The wire feeder rides behind the robot's elbow, and this bracket carries it.

Datum lies on the elbow's vertical rear seat. Its M6 threads are at heights −28 and +30, 14 mm toward the lower arm and 18 mm away from it. The feeder stands on a flat pad 105 mm above the datum, 68 mm wide, from 10 mm ahead of the seat to 150 behind. Two M10 bolts in 14 mm insulating bushes hold it on the centre line, 16 and 134 mm behind the seat. They are fitted from below, from the side away from the lower arm. As the elbow turns, a stop lug on the lower arm sweeps past the seat, 39 mm from the centre line and up to 15 mm behind the seat. The feeder must slide 6 mm each way, fore and aft, to set the torch cable's slack. It weighs about 6 kg, its centre 75 mm above the pad's seat and about 50 mm behind the elbow's, and is shaken at up to 3 g in any attitude. 400 a year.

The bracket needs a level shelf, an upright flange and something to tie them together. One 5 mm blank of S235, cut by laser and bent twice, gives all three without welding. The tie is an upright web on the lower arm's side, so the other side stays open for the bolts. Its outer face is 37 mm from the centre line, 2 mm clear of the stop lug.

The shelf is 180 mm long and the flange 86 mm tall. A notch in the web parts the two bends. Two slots, 14.5 mm wide and 26.5 long, let the bushes slide 6 mm each way. The flange has four 6.6 mm holes.

Sideways shaking is the worst case, since it bends the web across its thin way: 6 kg at 3 g is 180 N, about 118 mm from the web's 49 mm neck. That makes 21 N m over 205 mm³, or 103 MPa. With the twist, which adds about 40 MPa of shear, it comes to some 125 MPa, a little over half of yield. A large curve under the shelf keeps that neck wide. It is powder coated.

CAD program (FreeCAD, mm):

```python
"""Feeder bracket. x runs forward, y up and z toward the lower arm; the origin is 82 mm ahead of the datum."""

import math
import FreeCAD as App
import Part
from FreeCAD import Vector

CLEAR = {6: 6.6}


def sketch(*points):
    """The face of a polygon with rounded corners (x, y, z, radius)."""
    spots = [(Vector(x, y, z), r) for x, y, z, r in points]
    ends, arcs = [], []
    for (before, _), (p, r), (after, _) in zip(spots[-1:] + spots[:-1], spots, spots[1:] + spots[:1]):
        if not r:
            ends.append((p, p))
            arcs.append(None)
            continue
        u, v = (before - p).normalize(), (after - p).normalize()
        half = u.getAngle(v) / 2
        start, end = p + u * (r / math.tan(half)), p + v * (r / math.tan(half))
        middle = p + (u + v).normalize() * (r / math.sin(half) - r)
        ends.append((start, end))
        arcs.append(Part.Arc(start, middle, end).toShape())
    edges = []
    for arc, (_, end), (start, _) in zip(arcs, ends, ends[1:] + ends[:1]):
        if arc:
            edges.append(arc)
        edges.append(Part.LineSegment(end, start).toShape())
    return Part.Face(Part.Wire(edges))


def slot(x0, x1, y, width):
    """The face of a slot along x, at height y."""
    r = width / 2
    return Part.Face(Part.Wire([
        Part.LineSegment(Vector(x0, y, -r), Vector(x1, y, -r)).toShape(),
        Part.Arc(Vector(x1, y, -r), Vector(x1 + r, y, 0), Vector(x1, y, r)).toShape(),
        Part.LineSegment(Vector(x1, y, r), Vector(x0, y, r)).toShape(),
        Part.Arc(Vector(x0, y, r), Vector(x0 - r, y, 0), Vector(x0, y, -r)).toShape(),
    ]))


FEEDER_SEAT = -82
FEEDER_TAPS = [(y, z) for y in (-28, 30) for z in (14, -18)]
CASE_FLOOR = 113
FEEDER_BOLTS = (-216, -98)
FEEDER_PAD_T = 8
BUSH_D = 14
BRACKET_T, GUSSET_Z, FLANGE_END = 5, 32, -32
BRACKET_TOP = CASE_FLOOR - FEEDER_PAD_T
GUSSET_TOP, GUSSET_FRONT = BRACKET_TOP - 2 * BRACKET_T, FEEDER_SEAT - 2 * BRACKET_T
GUSSET = [(-249, GUSSET_TOP, 0), (-249, 72, 3), (-147, 57, 170), (-103, -42, 3), (GUSSET_FRONT, -42, 0), (GUSSET_FRONT, 44, 0), (-101, 48, 3), (-101, 72, 4), (-69, 84, 3), (-69, GUSSET_TOP, 0)]

t, outer = BRACKET_T, GUSSET_Z + BRACKET_T
gusset = sketch(*[(x, y, GUSSET_Z, r) for x, y, r in GUSSET]).extrude(Vector(0, 0, t))

# section of each bent flange: (distance out, z, radius)
x0, x1 = GUSSET[0][0], GUSSET[-1][0]
top_flange = sketch(
    (x0, BRACKET_TOP, FLANGE_END, 0),
    (x0, BRACKET_TOP, outer, 2 * t),
    (x0, GUSSET_TOP - 0.5, outer, 0),
    (x0, GUSSET_TOP - 0.5, GUSSET_Z, 0),
    (x0, BRACKET_TOP - t, GUSSET_Z, t),
    (x0, BRACKET_TOP - t, FLANGE_END, 0),
).extrude(Vector(x1 - x0, 0, 0))

y0, y1 = GUSSET[4][1], GUSSET[5][1]
front_flange = sketch(
    (FEEDER_SEAT, y0, FLANGE_END, 0),
    (FEEDER_SEAT, y0, outer, 2 * t),
    (GUSSET_FRONT - 0.5, y0, outer, 0),
    (GUSSET_FRONT - 0.5, y0, GUSSET_Z, 0),
    (FEEDER_SEAT - t, y0, GUSSET_Z, t),
    (FEEDER_SEAT - t, y0, FLANGE_END, 0),
).extrude(Vector(0, y1 - y0, 0))

bracket = gusset.fuse(top_flange).fuse(front_flange).removeSplitter()

for x in FEEDER_BOLTS:  # the feeder slides here to set the torch cable's slack
    bracket = bracket.cut(slot(x - 6, x + 6, BRACKET_TOP, BUSH_D + 0.5).extrude(Vector(0, -t, 0)))

# screw holes
for y, z in FEEDER_TAPS:
    bracket = bracket.cut(Part.makeCylinder(CLEAR[6] / 2, t, Vector(FEEDER_SEAT - t, y, z), Vector(1, 0, 0)))

result = bracket.removeSplitter()
Part.show(result)
```
